Design the edge strip for the deck of a cargo robot. It stiffens the deck's long edge and gives the crew places to hook and strap the load.

Datum: x runs forward from midway between the axles, z up from the ground.
- Deck: 3 mm steel, top at z = 840 mm. Its straight edge meets the strip's inner face from x = −555 to 483 mm.
- Four locating tabs on that edge, 30 mm long and standing out 3 mm, at x = −465, −158, 149 and 456 mm.
- Two railing feet, 30 mm square, stand on the deck against the inner face at x = −535 and −45 mm.
- A cross rail, 30 mm square, lies on the deck at x = 445 mm and ends at the inner face; a third railing foot stands on that end, also against the face.
- Wheels turn below; stay above z = 780 mm.
- Straps 50 mm wide, each pulling up with 1.2 kN.
- Bare hands touch every edge. 400 a year, both sides alike.

A flat upright strip does both jobs: standing on edge it is stiff against the deck's sagging, and its upper part is free for slots. I cut it from 3 mm S355 by laser, 1,069 mm long and from z = 817 to 915 mm, with both upper ends sloped.

Four windows of 30.4 × 3.4 mm take the deck's tabs with 0.4 mm of play, so the strip finds its own place for welding.

Four slots of 102 × 32 mm pass the straps. The 13 mm of steel above each, taken as a free beam with the 50 mm strap in its middle, sees 1,200 N × (102 / 4 − 50 / 8) mm over 84.5 mm³, or 273 MPa, below the yield of 355 MPa. Three slots of 52 × 15 mm and five 14 mm holes offer smaller openings, though a railing foot covers the hole at x = −45 mm. The foot at x = 445 mm covers the last 12 mm of the front strap slot; the 90 mm left still pass a strap.

The strip is too long to tumble, so it is brushed after the laser until the edges of both faces, round holes included, are broken by 0.25 mm. Breaking those edges alone would leave the outline's corners sharp across the thickness, where bare hands meet them, so all six are rounded, by at least 5 mm.

The model, in CadQuery:

```python
"""Side strip, drawn flat: Y is the height above the ground, the brief's z, and Z is the thickness."""

import cadquery as cq

PLATE_T = 3
SHEET_T = 3
EDGE_BREAK = 0.25  # cut edges that a hand meets are brushed, on pieces too large for the tumbler
DECK_Z = 840
STRIP = [(-589, 817, 5), (480, 817, 5), (480, 868, 5), (433, 915, 15), (-409, 915, 30), (-589, 851, 5)]
SLOT_Z, SLOT_PITCH, LONG_SLOT_X, LONG_SLOT, SHORT_SLOT = 886, 255, -374, (102, 32), (52, 15)
STRIP_HOLES, STRIP_HOLE_D = [(-493, 860), (-301, 902), (-45, 902), (220, 902), (315, 902)], 14
DECK_TABS_X, DECK_TAB = [-465 + k * 307 for k in range(4)], 30  # tabs and slots locate the plates for welding
TAB_PLAY = 0.4

brushed = True

strip = cq.Workplane("XY").polyline([(x, y) for x, y, _ in STRIP]).close().extrude(PLATE_T)
for x, y, radius in STRIP:
    strip = strip.edges(cq.selectors.NearestToPointSelector((x, y, PLATE_T / 2))).fillet(radius)

strip = (
    strip
    .pushPoints([(LONG_SLOT_X + k * SLOT_PITCH, SLOT_Z) for k in range(4)])
    .slot2D(*LONG_SLOT)
    .cutThruAll()
    .pushPoints([(k * SLOT_PITCH, SLOT_Z) for k in (-1, 0, 1)])
    .slot2D(*SHORT_SLOT)
    .cutThruAll()
    .pushPoints(STRIP_HOLES)
    .circle(STRIP_HOLE_D / 2)
    .cutThruAll()
    .pushPoints([(x, DECK_Z - SHEET_T / 2) for x in DECK_TABS_X])
    .rect(DECK_TAB + TAB_PLAY, SHEET_T + TAB_PLAY)
    .cutThruAll()
)
if brushed:
    strip = strip.faces("|Z").edges().chamfer(EDGE_BREAK)

result = strip
```
